This is the lowest length of a walk-behind lifter's tiller, hinged on a 12 mm bolt between two plates 55 mm apart, with a 2.5 mm friction washer on each side. From the hinge it rises at 45 degrees when upright and folds down by 60; 128 mm along, a 30 x 50 mm tube with 3 mm walls continues at 79 degrees, a gas spring's 16 mm cross boss sits 70 mm along, and two 16 mm stop bars, centred 23 mm below its centreline, meet it 38 mm behind the hinge when upright and 38 mm ahead when folded. A proximity switch looking along the hinge's axis, 36 mm behind it at mid-travel, must see steel only from about 5 to 55 degrees; the operator may lean with 300 N on grips 740 mm away, outdoors, and we build 60 a year.

The switch and the stops settle the section. Steel 30 mm high covers a point 36 mm from the hinge for asin(15/36) = 24.6 degrees each way, so the switch sees it from about 5 to 55 degrees. The same 15 mm half-height meets stop bars whose surface is 15 mm below the centreline. A width of 50 mm fills the gap between the washers.

So I saw the crank from 30 x 50 x 3 mm S355 tube, the section of the tube that continues it. The top is mitred at 17 degrees, half of the 34-degree bend, and the two ends match for welding.

The tail runs 46 mm behind the hinge, past both the switch and the stop. Leaning with 300 N at 740 mm makes 222 N m, about 60 MPa on the 3.7 cm³ left at the hinge hole. The hinge hole is reamed to 12.1 mm, and the cross boss gets 16.25 mm.

The model, in OpenSCAD:

```openscad
// Tiller crank.

$fn = 96;

STOP_D = 16;
TILLER_W = 50;
TILLER_H = 30;
TILLER_WALL = 3;
GAS_ARM = 70;
CRANK_ANGLE = 45;
CRANK_L = 128;
CRANK_TAIL = 46;
SHAFT_ANGLE = 79;
TILLER_MITRE = (SHAFT_ANGLE - CRANK_ANGLE) / 2;

eps = 1;

module rounded_rectangle(w, h, r) {
    offset(r = r)
        square([w - 2 * r, h - 2 * r], center = true);
}

// Hollow section, w along x and h along y. Its corners are those of EN 10219.
module box_section(w, h, wall) {
    corner = 2 * wall;
    difference() {
        rounded_rectangle(w, h, corner);
        rounded_rectangle(w - 2 * wall, h - 2 * wall, corner - wall);
    }
}

module holes(d, points) {
    for (p = points)
        translate(p)
            cylinder(d = d, h = TILLER_W + 2 * eps, center = true);
}

difference() {
    translate([-CRANK_TAIL, 0, 0])
        rotate([90, 0, 90])
            linear_extrude(CRANK_TAIL + CRANK_L + TILLER_H)
                box_section(TILLER_H, TILLER_W, TILLER_WALL);

    // Mitre at the tiller end
    translate([CRANK_L, 0, 0])
        rotate([0, 0, TILLER_MITRE])
            translate([0, -TILLER_H, -TILLER_W])
                cube([2 * TILLER_H, 2 * TILLER_H, 2 * TILLER_W]);

    holes(12.1, [[0, 0, 0]]);
    holes(STOP_D + 0.25, [[GAS_ARM, 0, 0]]);
}
```
